We need an arm that carries a line laser out from an upright post. Five a year.

Measure from the post's axis. The arm starts at a mild steel collar, 32 mm in diameter and 30 mm high, and runs out level. It becomes one piece with the collar.

The laser's bracket slides along it and is locked by hand. The bracket is 25 mm long, with a 12.2 mm square hole, and must not turn. It works at 311 mm and needs at least 10 mm of travel further out. It must not slide off the end by accident; an M3 cap screw with a lock nut is available for that, with a head of 5.5 mm.

The laser head weighs 0.21 kg. People will also lift the whole stand, 45 N, by the arm's tip. Keep it light, since its weight works to tip the stand. Nothing limits its length up to 400 mm.

A square section guides the bracket and stops it turning, and 12 mm leaves 0.2 mm of play in its hole. I take S235 tube with a 1.5 mm wall, which welds to the collar and weighs 0.16 kg. Solid bar would more than double that.

The arm reaches 350 mm. Lifting the stand by the tip gives 45 N x 334 mm = 15 N m at the collar. The section modulus is 180 mm³, so the stress is 84 MPa, about a third of yield. The laser head bends the arm by less than 0.1 mm.

The tube is sawn, and its root is coped to a 16 mm radius so that it sits close on the collar for welding. A 3.4 mm cross hole at 344 mm takes the stop screw. The bracket's centre can then go out to about 329 mm, 18 mm beyond its working place. The outer end is chamfered 0.8 mm.

The part in build123d (millimetres):

```python
"""Laser arm."""

import math
from build123d import *

CLEARANCE = {3: 3.4, 4: 4.5, 5: 5.5, 6: 6.6}
COLLAR_D = 32
ARM_SIDE = 12
ARM_CHAMFER = 0.8
ARM_WALL, ARM_CORNER = 1.5, 2  # tube, which keeps the stand's weight over its base
LASER_ARM_REACH = 350
END_STOP = 3
END_STOP_IN = 6
END_STOP_AT = LASER_ARM_REACH - END_STOP_IN
ARM_ROOT = math.sqrt((COLLAR_D / 2) ** 2 - (ARM_SIDE / 2) ** 2)


def arm_tube(reach):
    """Square tube, coped to the collar; the origin lies on the post's axis."""
    with BuildPart() as arm:
        with BuildSketch(Plane.YZ.offset(ARM_ROOT)):
            Rectangle(ARM_SIDE, ARM_SIDE)
        extrude(amount=reach - ARM_ROOT)
        chamfer(arm.edges().group_by(Axis.X)[-1], ARM_CHAMFER)
        with BuildSketch(Plane.YZ):
            RectangleRounded(ARM_SIDE, ARM_SIDE, ARM_CORNER)
            RectangleRounded(ARM_SIDE - 2 * ARM_WALL, ARM_SIDE - 2 * ARM_WALL, ARM_CORNER - ARM_WALL, mode=Mode.SUBTRACT)
        extrude(amount=reach, mode=Mode.INTERSECT)
        Hole(COLLAR_D / 2)
    return arm.part


tube = arm_tube(LASER_ARM_REACH)
with BuildPart() as arm:
    add(tube)
    with Locations((END_STOP_AT, 0)):
        Hole(CLEARANCE[END_STOP] / 2)

result = arm.part
```
